This piece turns under a mower's deck at 2800 rpm and carries two swinging cutting tips. It does no cutting itself. Its datum is the motor hub's lower face, against which it is bolted.

- The hub's flange is 80 mm in diameter and 10 mm thick. It has a 38 mm pilot, 3 mm long, and two M8 threads 60 mm apart.
- The tips pivot 150 mm from the axis, opposite each other, on sleeves below this piece. Each sleeve has a pilot 15.9 mm in diameter and 5 mm long that enters from below. An M10 nut with a 21.8 mm flange clamps it from above, and must press on this piece, not on the pilot.
- Each tip pulls outward with 5000 N, along a line 9 mm below this piece's lower face.
- Stones and wet grass; the clamped joints must not work loose.
- 600 a year.

With half the bar's 6 mm thickness, the tips' pull lies 12 mm below its middle, and bends the ends with 5000 x 0.012 = 60 N m. Round each pivot the bar is 64 mm wide. Beside the 16 mm hole 48 mm remain, and at 6 mm thickness they see 208 N/mm² of bending and 17 of direct pull. S355 bears that. A wear steel would gain nothing, as the bar doesn't cut.

The 6 mm thickness also leaves 1 mm above the sleeve's 5 mm pilot, so the nut clamps the bar.

The bar widens to 92 mm at the middle, to make room for a 38.3 mm pilot hole and the two 9 mm screw holes. There the hub's flange backs it.

It is laser cut flat. The pivot holes are cut small and reamed to 16 mm, since they take the tips' whole pull. Zinc plating is thin and hard, so the clamped joints don't settle as they would on paint.

The model, in build123d:

```python
"""Blade bar. z = 0 is its lower face; the hub's lower face, the datum, lies on its top at z = 6."""

import math
from build123d import *

LEFT, RIGHT = SIDES = (-1, 1)
PLATE = 6
CLEAR = {4: 4.5, 5: 5.5, 6: 6.6, 8: 9, 10: 11, 12: 13.5, 16: 17.5}  # clearance holes
EDGE_BREAK, OPENING = 0.3, 50  # on blanks too large to tumble: round the outline, and round openings of this size and over
TIP_PIVOT = 150
BAR_HUB_R = 46
BAR_END_R = 32
BAR_BOLT_R = 30
BAR_PIVOT_HOLE = 16
PILOT_D = 38


def grid(pitches, at=(0, 0)):
    """The corners of a bolt pattern; a pitch of 0 gives a pair."""
    return sorted({(at[0] + i * pitches[0] / 2, at[1] + k * pitches[1] / 2) for i in SIDES for k in SIDES})


BAR_BOLTS = grid((0, 2 * BAR_BOLT_R))


def tapered_bar(a, ra, b, rb):
    """Two circles and the tangents between them."""
    way, spread = math.atan2(b[1] - a[1], b[0] - a[0]), math.acos((ra - rb) / math.dist(a, b))
    with BuildSketch() as sketch:
        Polygon(*[(c[0] + r * math.cos(way + s * spread), c[1] + r * math.sin(way + s * spread)) for c, r, s in ((a, ra, -1), (b, rb, -1), (b, rb, 1), (a, ra, 1))], align=None)
        for centre, radius in ((a, ra), (b, rb)):
            with Locations(centre):
                Circle(radius)
    return sketch.sketch


def holes(points, d):
    """Round holes in the sketch that is open."""
    with Locations(*points):
        Circle(d / 2, mode=Mode.SUBTRACT)


def sheet_side(part, face):
    """One side of a sheet: this face, and the bends and flanges that run on from it."""
    side = [face]
    for near in side:
        for edge in near.outer_wire().edges():
            side += [f for f in part.faces() if f not in side and edge in f.edges() and f.normal_at(edge @ 0.5).dot(near.normal_at(edge @ 0.5)) > 0.99]
    return side


def blade_bar_blank():
    with BuildPart() as part:
        with BuildSketch():
            for s in SIDES:
                add(tapered_bar((0, 0), BAR_HUB_R, (s * TIP_PIVOT, 0), BAR_END_R))
            Circle(PILOT_D / 2 + 0.15, mode=Mode.SUBTRACT)
            holes(BAR_BOLTS, CLEAR[8])
            holes(grid((2 * TIP_PIVOT, 0)), BAR_PIVOT_HOLE)
        extrude(amount=PLATE)
    return part.part


blank = blade_bar_blank()

with BuildPart() as part:
    add(blank)
    faces = [face for largest in part.faces().sort_by(SortBy.AREA)[-2:] for face in sheet_side(part.part, largest)]
    openings = [wire for face in faces for wire in face.inner_wires() if max(wire.bounding_box().size) >= OPENING]
    edges = [edge for wire in [face.outer_wire() for face in faces] + openings for edge in wire.edges()]
    chamfer([edge for edge in edges if edges.count(edge) == 1], EDGE_BREAK)

result = part.part
```
